Two parallel beams carry a drone's legs and tank. This part ties them together and keeps them square, with the upper frame standing on it.

Datum: the craft's centre line, y toward the tail.
- Beams run across at y = -103 and y = 57 mm, 20 mm wide, ends at x = ±162 mm, tops level.
- On each beam: M5 screws at x = ±151, M6 tank bolts with 12 mm washers at ±133, and M5 screws at ±100 under 12 mm posts.
- Posts stand directly over the beams, so their vertical load goes into these.
- If one skid drags in a hard landing, it pulls with 200 N along y. The skids run at x = ±181 mm, and the ground is 343 mm below this part.
- Every gram is flown; spray and washing reach it.
- 150 a year.

Vertical load passes through the part into the beams, so it works in its own plane and can be thin. I use 1.5 mm 7075-T6 sheet, laser-cut flat, 320 x 186 mm. It is anodised after cutting, since bare 7075 pits in spray.

Most of the middle does nothing. Two windows of 96 x 126 mm take out about 102 g. What stays is a band 30 mm wide over each beam, two side strips 26 mm wide and a 16 mm strip down the middle. Ahead of the front beam the sheet would carry nothing, so it ends at y = -116 mm, 13 mm from the beam's middle as at the back. Run on to y = -150 mm, tapered and with two more windows of 84 x 20 mm, it would weigh about 26 g more. The skid pulls outside the side strips, whose middles lie at x = ±117 mm, so the near strip can get 200 × (181 + 117) / 234 = 255 N, which is 255 / (26 × 1.5) = 6.5 MPa.

The skid also drags 343 mm below the sheet, and so rolls the two beams with up to 200 × 0.343 = 69 N m. Bent out of its plane, the sheet yields at (26 + 26 + 16) × 1.5² / 6 × 480 MPa = 12 N m on each beam, so it can't keep them from rolling. The posts and the tank bolts have to, and they need their own check for it.

Between the beams the outline steps in from x = ±160 to ±130 mm, since only the screws near the legs need the full width. Holes are 5.5 mm for M5 and 6.6 mm for M6. Corners are rounded, 6 mm outside and 7 mm in the windows.

The part in build123d (millimetres):

```python
"""Chassis plate."""

from build123d import *

CLEAR = {3: 3.4, 4: 4.5, 5: 5.5, 6: 6.6}  # clearance holes, ISO 273 medium
PLATE_T = 1.5
LEG_Y = (-103, 57)
SOCKET_SCREW = 151
DECK_T = PLATE_T
DECK_HALF = 160
DECK_ENDS = (-116, 70)
POST_X = 100
BOSS_X = 133


def both_sides(points):
    return [(side * x, y) for x, y in points for side in (1, -1)]


POSTS = both_sides([(POST_X, y) for y in LEG_Y])
TANK_BOLTS = both_sides([(BOSS_X, y) for y in LEG_Y])
SOCKET_SCREWS = both_sides([(SOCKET_SCREW, y) for y in LEG_Y])


def plate(edge, thickness, windows, holes, corner=6):
    """A flat plate whose outline is the same left and right. holes: {diameter: places}"""
    with BuildPart() as part:
        with BuildSketch() as outline:
            Polygon(*edge, *[(-x, y) for x, y in reversed(edge)], align=None)
            fillet(outline.vertices(), corner)
            for x, y, width, length in windows:
                with Locations((x, y)):
                    RectangleRounded(width, length, 7, mode=Mode.SUBTRACT)
            for d, places in holes.items():
                with Locations(*places):
                    Circle(d / 2, mode=Mode.SUBTRACT)
        extrude(amount=thickness)
    return part.part


front, back = DECK_ENDS
edge = ((DECK_HALF, front), (DECK_HALF, LEG_Y[0] + 13), (DECK_HALF - 30, LEG_Y[0] + 40),
        (DECK_HALF - 30, LEG_Y[1] - 40), (DECK_HALF, LEG_Y[1] - 13), (DECK_HALF, back))
windows = [(x, sum(LEG_Y) / 2, 96, 126) for x in (-56, 56)]

result = plate(edge, DECK_T, windows, {CLEAR[5]: POSTS + SOCKET_SCREWS, CLEAR[6]: TANK_BOLTS})
```
